This seal closes the gap between a turning glass tube and a fixed glass condenser, at 10 mbar inside. It also seals the condenser's flange against the metal barrel that holds both.

Zero is the barrel's shoulder, positive toward the drive.
- The shoulder lies in a 50.6 mm bore that opens toward the condenser; a 38 mm passage leads on to the drive.
- The tube is 20 mm across, polished, and turns at up to 280 rpm.
- The condenser's flange, ground flat, is 50 mm across with a 22.6 mm bore. A nut presses it toward the shoulder.
- The hub's end turns at +5. Stay clear of it.
- A garter spring is available: 2 mm thick, 21.2 mm inside when fitted.

Solvent vapour may touch only glass or PTFE. The seal runs dry, and should keep sealing as it wears. Motor torque is 500 N mm in all, so friction matters. We build 3,000 machines a year, with one seal in each.

Two joints meet here, one turning and one still, and a single PTFE piece can seal both. A disc, 50 mm across and 1.2 mm thick, lies on the shoulder. A bead 0.4 mm high near its rim meets the glass flange. Being narrow, it flattens under a hand-tightened nut where a full face would not.

From the disc a lip reaches 3.8 mm toward the drive and stops 1.2 mm short of the hub. It faces that way because the air is on that side and presses it onto the tube. Its bore narrows to 19.7 mm, a grip of 0.15 mm on radius at the tip, while the root stays clear of the tube to save friction. The root is only 0.5 mm thick, so the lip can follow the glass.

PTFE creeps and wears, so the garter spring sits behind a small collar and keeps the tip closed. A carbon-filled grade suits dry running at π x 20 x 280 / 60 = 290 mm/s. PTFE doesn't melt into a mould like other plastics; the seal is turned from sintered rod.

The part in OpenSCAD (millimetres):

```openscad
// Vacuum seal. The barrel's shoulder, the brief's zero, is at z = SEAL_S here; +z points toward the drive.

$fn = 180;

SEAL_S = -44;
SEAL_T = 1.6;
LIP_R = 10.6;

// Side profiles as [r, z], from the bottom up
SEAL_OUT = [
    [21.1, SEAL_S - SEAL_T], [21.5, -45.2], [25, -45.2], [25, SEAL_S],
    [LIP_R, SEAL_S], [LIP_R, -41],
    [LIP_R + 0.5, -41], [LIP_R + 0.5, -40.7], [LIP_R, -40.2]
];  // a narrow bead meets the glass flange
SEAL_IN = [
    [20.9, SEAL_S - SEAL_T], [20.5, -45.2], [10.2, -45.2],
    [9.85, -41], [9.85, -40.2]
];  // only the lip's tip grips, by 0.15; it faces the drive, so the air presses it on

// A ring between an outer and an inner side profile.
module turned(outside, inside) {
    rotate_extrude()
        polygon(concat(outside, [for (i = [len(inside) - 1 : -1 : 0]) inside[i]]));
}

turned(SEAL_OUT, SEAL_IN);
```
